Cover over the part of an oil tank that stands up through a robot's deck.

- Datum: x forward from the rear seam, y from the filler's axis (near side negative), z up from the deck.
- Tank: y from -101 to 77. Its top is at z = 74 as far as x = 133, then slopes down to the deck at about x = 204.
- Deck opening: to x = 214, y from -104 to 80. The housing is welded to the deck round it.
- Rear seam: open, and flush with a second housing. That one is 250 mm wide inside at the deck (y from -159 to 91) and 230 mm at the top (y from -147 to 83), 88 mm high.
- Filler at x = 56.5; a collar of 72 mm inside is welded over it.
- A round pump hood, 182 mm across and taller than this cover, stands at x = 245, y = -233.
- Rubble, mud and hose water.
- 40 a year.

The seam fixes the cross-section, so what is left to shape is the front. The tank's top slopes down forward, and the cover follows it. The front wall leans back from x = 217 at the deck to x = 167 at the top, and stays outside the deck's opening.

A square front corner on the near side would stand inside the pump hood: it lies 79 mm from the hood's centre, whose radius is 91 mm. I cut that corner off with a slanting wall, 75 mm along and 54 mm across at the deck. It passes the hood with 27 mm to spare.

The whole cover is one piece of 2 mm DC01, laser-cut and folded. Four walls hang on the edges of the top, with 2 mm bend radii. The corners between them stay open by a fine gap and are welded shut against water. Flat facets need no press tool, which 40 a year would not pay for. The top has a 72 mm hole for the filler.

The part in OpenSCAD (millimetres):

```openscad
// Tank housing, in the robot's coordinates: x runs to the rear, not forward as in the brief. The rear seam is at x = 382.5,
// the filler's axis at y = 95 and the deck's top at z = 608.

$fn = 96;

SHEET = 2;
FILLER = [326, 95];
DECK = 606;
DECK_TOP = DECK + SHEET;
TAIL_SEAM = 383;
SEAM = 0.5;
BEND_R = 2;
CORNER_GAP = 0.2;
HOUSING_Z = 696;
HOUSING_Y = [-64, 186];  // near, far
HOUSING_TOP_Y = [-52, 178];
HOUSING_FRONT = 165;
HOUSING_TOP_FRONT = 215;
HOUSING_CORNER = [75, 54];
FILLER_D = 72;
eps = 0.01;

x = TAIL_SEAM - SEAM;
top = [
    [x, HOUSING_TOP_Y[1]],
    [HOUSING_TOP_FRONT, HOUSING_TOP_Y[1]],
    [HOUSING_TOP_FRONT, HOUSING_TOP_Y[0] + 0.75 * HOUSING_CORNER[1]],
    [HOUSING_TOP_FRONT + 0.75 * HOUSING_CORNER[0], HOUSING_TOP_Y[0]],
    [x, HOUSING_TOP_Y[0]]
];
foot = [
    [x, HOUSING_Y[1]],
    [HOUSING_FRONT, HOUSING_Y[1]],
    [HOUSING_FRONT, HOUSING_Y[0] + HOUSING_CORNER[1]],
    [HOUSING_FRONT + HOUSING_CORNER[0], HOUSING_Y[0]],
    [x, HOUSING_Y[0]]
];
count = len(top);
last = count - 1;
height = HOUSING_Z - DECK_TOP;

// Edge k runs from corner k to the corner before it, with the outside on its left; edge 0 is the open seam.
function before(k) = (k + last) % count;
function along(k) = let (d = top[before(k)] - top[k]) d / norm(d);
function run(k) = let (u = along(k)) (foot[k] - top[k]) * [-u[1], u[0]];
function bend_angle(k) = atan2(height, run(k));
function setback(k) = k == 0 ? 0 : BEND_R * tan(bend_angle(k) / 2);

// The lid's flat part, set back from its edges by the bends.
function lid_corner(k) =
    let (j = (k + 1) % count, u = along(k), v = along(j))
    top[k] + (u * setback(j) - v * setback(k)) / cross(u, v);
lid = [for (k = [0:last]) lid_corner(k)];

function reversed(list) = [for (i = [len(list) - 1:-1:0]) list[i]];

// One face of a bend, run on a little into the flats at both ends.
function bend_face(r, angle, steps = 32) = concat(
    [[-eps, r]],
    [for (i = [0:steps]) r * [sin(angle * i / steps), cos(angle * i / steps)]],
    [r * [sin(angle), cos(angle)] + eps * [cos(angle), -sin(angle)]]
);

module lid() {
    translate([0, 0, HOUSING_Z])
        linear_extrude(SHEET)
            difference() {
                polygon(lid);
                translate(FILLER) circle(d = FILLER_D);
            }
}

// A wall and the bend that hangs it on the lid.
module wall(k) {
    u = along(k);
    angle = bend_angle(k);
    back = setback(k);
    slope = norm([run(k), height]);
    width = norm(top[before(k)] - top[k]);

    // sideways spread of the wall's two ends, from lid to foot
    spread0 = (foot[k] - top[k]) * u;
    spread1 = (foot[before(k)] - top[before(k)]) * u;

    // open corners, but for the ends at the seam
    corner0 = k < last ? 1 : 0;
    corner1 = k > 1 ? 1 : 0;
    gap0 = corner0 * CORNER_GAP * norm([spread0, slope]) / slope;
    gap1 = corner1 * CORNER_GAP * norm([spread1, slope]) / slope;
    start = spread0 * back / slope + gap0;
    end = width + spread1 * back / slope - gap1;

    // a relief where two bends meet
    bend_start = max(start, (lid[k] - top[k]) * u + corner0 * SHEET);
    bend_end = min(end, (lid[before(k)] - top[k]) * u - corner1 * SHEET);

    translate([top[k][0], top[k][1], HOUSING_Z])
        rotate(atan2(u[1], u[0])) {
            rotate([-angle, 0, 0])
                linear_extrude(SHEET)
                    polygon([
                        [start, back],
                        [end, back],
                        [width + spread1 - gap1, slope],
                        [spread0 + gap0, slope]
                    ]);
            translate([bend_start, -back, -BEND_R])
                rotate([90, 0, 90])
                    linear_extrude(bend_end - bend_start)
                        polygon(concat(
                            bend_face(BEND_R, angle),
                            reversed(bend_face(BEND_R + SHEET, angle))
                        ));
        }
}

// A lid and the walls round it, but for the one at the seam.
union() {
    lid();
    for (k = [1:last]) wall(k);
}
```
